Track belts on our cleaning robot are tightened by pulling the idler's axle along slots in two side plates. Each plate needs an anchor for its pulling screw.

The anchor sits on the plate's outer face. The plate is 3 mm thick and has two 5.5 mm holes, 20 mm apart across the direction of pull; M5 screws, 12 mm under the head, come through from the other side. The pulling screw is an M5 hexagon bolt, 8 mm across flats. It runs midway between those holes, parallel to the plate and 6 mm off its face, turns freely in the anchor, and its head bears on the anchor's far side.

Belt load on the axle reaches 500 N, half on each side. Water and grit are always present. Four per robot make 400 a year.

With the pulling screw 6 mm off the plate, a 12 mm square bar puts it exactly mid-height. So I saw 32 mm lengths of 6061-T6 bar and only drill and tap them.

Two M5 threads, 20 mm apart, go right through, which avoids blind holes; the screws reach 9 mm into them. The pulling screw passes through a plain 5.5 mm hole across the block, which leaves 3.25 mm of metal above and below and 4.75 mm to each thread. The 12 mm face gives the bolt's head a full seat.

The pull of 250 N acts 6 mm above the plate and tries to tip the block over its edge, 6 mm from the screw line. That adds 250 N, shared by two M5 screws, which is little for them.

The block is the same from either end. It is tumbled, and anodised with the threads masked.

The model, in OpenSCAD:

```openscad
// Tension block. Lies on the plate with z = 0; the tension screw passes along y.

$fn = 96;

BLOCK = 12;
BLOCK_LONG = 32;
BLOCK_HOLES = 20;
HOLE_D = 5;
SCREW_D = 5.5;
eps = 0.01;

difference() {
    translate([-BLOCK_LONG / 2, -BLOCK / 2, 0])
        cube([BLOCK_LONG, BLOCK, BLOCK]);

    for (x = [-BLOCK_HOLES / 2, BLOCK_HOLES / 2])
        translate([x, 0, -eps])
            cylinder(d = HOLE_D, h = BLOCK + 2 * eps);

    translate([0, 0, BLOCK / 2])
        rotate([90, 0, 0])
            cylinder(d = SCREW_D, h = BLOCK + 2 * eps, center = true);
}
```
